We measure a tiny current from a specimen holder that turns endlessly, so something must touch it all the time. Design that contact.

It is fixed by an M2 screw on top of an insulating post, 7 mm in diameter, 38 mm from the table's axis. The same screw clamps the lead. Measured from the post's top, the holder's flat underside is 1.9 mm higher. An earthed base lies 0.6 mm lower and extends up to 31 mm from the axis; you mustn't touch it. Between the two, an insulator fills the middle out to 12.6 mm. The holder is a rectangle, and its nearest edge is 19 mm from the axis. It turns at up to 20 degrees a second, in vacuum. A light touch is enough, since drag on the table is unwelcome. One per stage, 30 a year.

Contact at every angle means touching between 12.6 and 19 mm from the axis, so the tip lies at about 16 mm.

The wiper is a phosphor bronze strip, 6 mm wide and 0.3 mm thick: springy, a good conductor, and cheap to laser cut and bend at 30 a year. It runs flat for 17 mm, above the earthed base, then rises at 15 degrees for 7.8 mm. A 2.4 mm hole takes the screw.

Free, the tip stands 2.35 mm above the post, so the holder presses it down by 0.45 mm. With 18.3 mm free beyond the post, the stiffness is 3 x 110,000 x 0.0135 / 18.3³ = 0.73 N/mm. That gives 0.33 N, and 0.33 x 18.3 / 0.09 = 67 MPa at the root, low for a spring. The flat part sinks about 0.2 mm and stays clear of the base.

The model, in CadQuery:

```python
"""Wiper. The origin is on the post's top, in the middle of the screw hole; x points to the table's axis, and z up."""

import math

import cadquery as cq

CLEAR = {2: 2.4, 2.5: 2.9, 3: 3.4, 4: 4.5, 5: 5.5, 6: 6.6}
LEAF_R = 1
WIPER_W = 6
WIPER_T = 0.3
WIPER_LEGS = (17, 15, 7.8)

foot, angle, tip = WIPER_LEGS


def bend(radius, turn):
    """A point of the bend in the side view, turn degrees after the bend's start."""
    a = math.radians(turn)
    return (foot + radius * math.sin(a), LEAF_R + WIPER_T - radius * math.cos(a))


wiper = (
    cq.Workplane("XZ", origin=(-WIPER_W / 2, 0, 0))
    .lineTo(foot, 0)
    .threePointArc(bend(LEAF_R + WIPER_T, angle / 2), bend(LEAF_R + WIPER_T, angle))
    .polarLine(tip, angle)
    .polarLine(WIPER_T, angle + 90)
    .lineTo(*(p + tip * d for p, d in zip(
        bend(LEAF_R, angle), (0, 0))))
    .threePointArc(bend(LEAF_R, angle / 2), (foot, WIPER_T))
    .lineTo(0, WIPER_T)
    .close()
    .extrude(WIPER_W / 2, both=True)
)
wiper = wiper.cut(cq.Workplane("XY").circle(CLEAR[2] / 2).extrude(WIPER_T))

result = wiper
```
